This arbor stores a timer's alarm: winding turns it clockwise against a spring, and at zero the spring drives it back and a wheel with it. While it is being wound, that wheel stands still.

Datum: a fixed ABS post, z = 0 at its foot. The post's radius falls from 3.0 to 2.92 at z = 7.2.

- Spring: 0.2 × 1.5 mm strip at z = 0.15 to 1.65, inner coil radius 4.6, hook bent to 0.8 mm inside radius, at most 5 N mm.
- Wheel: nylon, turns on this arbor in a 9.16 mm bore, z = 2.5 to 3.5. In front of that, up to z = 5.05, it is hollow, with 30 inward saw teeth from radius 12.5 to 11.9. It is to be driven anticlockwise.
- Cam: underside at z = 6.6. Its dog pushes ours clockwise at radius 7.3 to 9.3 and reaches down to z = 5.35.
- A hammer's tail may drop to radius 9.76 in front of z = 6.6.

Make 200,000 a year.

The arbor needs a one-way drive, and a separate pawl with its own spring would add two small parts. Acetal flexes well enough to mould the pawl in one piece with the arbor.

The pawl is a strip 1 mm thick, 1.4 mm high and about 10 mm long, cut free from a plate of radius 11.1. Clicking over a 0.6 mm tooth strains it by about 1%. At rest its tip stands 0.05 mm clear of the teeth's bottoms, so it is not left bent. In the driving direction the load runs mostly along the strip, and presses its tip outwards into the teeth.

The lower part of the core, 9 mm across, has a slot with a 0.8 mm rounded edge for the spring's hook. Above that the plain core carries the wheel with 0.08 mm of play on the radius.

The dog covers radius 7.3 to 9.3 and ends at z = 6.3, 0.3 mm under the cam and inside the tail's reach. The bore has the post's own taper, with 0.05 mm of play.

The part in CadQuery (millimetres):

```python
"""Alarm arbor.

z = 0 is the rear face of the pawl, 3.65 mm in front of the post's foot.
REAR_Z, ALARM_Z and CAM_Z are heights in the timer, where that foot is at 11.
"""

import math
import cadquery as cq

DRAFT = 0.6
REAR_Z = 11
END_PLAY = 0.15
SNUG = 0.05
POST_R = 3
ALARM_Z = 13.5
CAM_Z = 17.6
STRIP = 0.2
CORE_R = 4.5
HOOK_R = 0.9
ALARM_W = 1.5
RATCHET_R = 12.5
RATCHET_DEPTH = 0.6
WEB = 1
PAWL_X, PAWL_T, PAWL_H, PAWL_ROOT = 10.4, 1, 1.4, -3.5
DOG_ANGLE = 5.5
DOG_RADII = 7.3, 9.3  # inside radius 9.76, to which the hammer's tail drops, so that the dog passes it at any end play


def polar(radius, angle):
    return radius * math.cos(math.radians(angle)), radius * math.sin(math.radians(angle))


def taper(height):
    return height * math.tan(math.radians(DRAFT))


PAWL_Z = ALARM_Z + WEB + END_PLAY
PAWL_TIP = PAWL_X, math.sqrt((RATCHET_R - SNUG) ** 2 - PAWL_X**2)


def post(radius, root, end):
    """A round boss or core pin, drafted from its root; radius is that of its end."""
    return (
        cq.Workplane("XZ")
        .polyline([(0, root), (radius + taper(abs(end - root)), root), (radius, end), (0, end)])
        .close()
        .revolve(360, (0, 0), (0, 1))
    )


def sector(inner, outer, start, angle):
    middle, end = start + angle / 2, start + angle
    return (
        cq.Workplane("XY")
        .moveTo(*polar(inner, start))
        .lineTo(*polar(outer, start))
        .threePointArc(polar(outer, middle), polar(outer, end))
        .lineTo(*polar(inner, end))
        .threePointArc(polar(inner, middle), polar(inner, start))
        .close()
    )


def spring_core(start):
    """The core with the slot for the spring's hook; the hook lies along -x and bears on the round edge."""
    x = CORE_R + STRIP / 2 - HOOK_R  # the middle of the hook's bend
    bend = HOOK_R - STRIP / 2
    dx, dy = polar(bend, -45)
    return (
        cq.Workplane("XY", origin=(0, 0, start))
        .moveTo(CORE_R, 0)
        .threePointArc((-CORE_R, 0), (math.sqrt(CORE_R**2 - 2**2), -2))
        .lineTo(x - 0.9, -2)
        .lineTo(x - 0.9, -bend)
        .lineTo(x, -bend)
        .threePointArc((x + dx, dy), (CORE_R, 0))
        .close()
    )


foot, top = REAR_Z + 0.05 - PAWL_Z, CAM_Z - 0.3 - PAWL_Z
back = PAWL_X - PAWL_T

clearance = cq.Workplane("XY").box(5, 15, PAWL_H, centered=False).translate((back - 1.3, PAWL_ROOT, 0))
pawl = (
    cq.Workplane("XY")
    .polyline([(back, PAWL_ROOT), (PAWL_X, PAWL_ROOT), PAWL_TIP, (back, PAWL_TIP[1] * back / PAWL_X)])
    .close()
    .extrude(PAWL_H)
)
core = (
    cq.Workplane("XY", origin=(0, 0, foot + ALARM_W + 0.3))
    .circle(CORE_R)
    .extrude(top - foot - ALARM_W - 0.2)
)

result = (
    cq.Workplane("XY")
    .circle(RATCHET_R - RATCHET_DEPTH - 0.8)
    .extrude(PAWL_H)
    .cut(clearance)
    .union(pawl)
    .union(sector(*DOG_RADII, 179.9, -DOG_ANGLE).extrude(top))
    .union(core)
    .union(spring_core(foot).extrude(ALARM_W + 0.3))
    .cut(post(POST_R + SNUG - taper(top - foot), foot, top + 0.1))
)
```
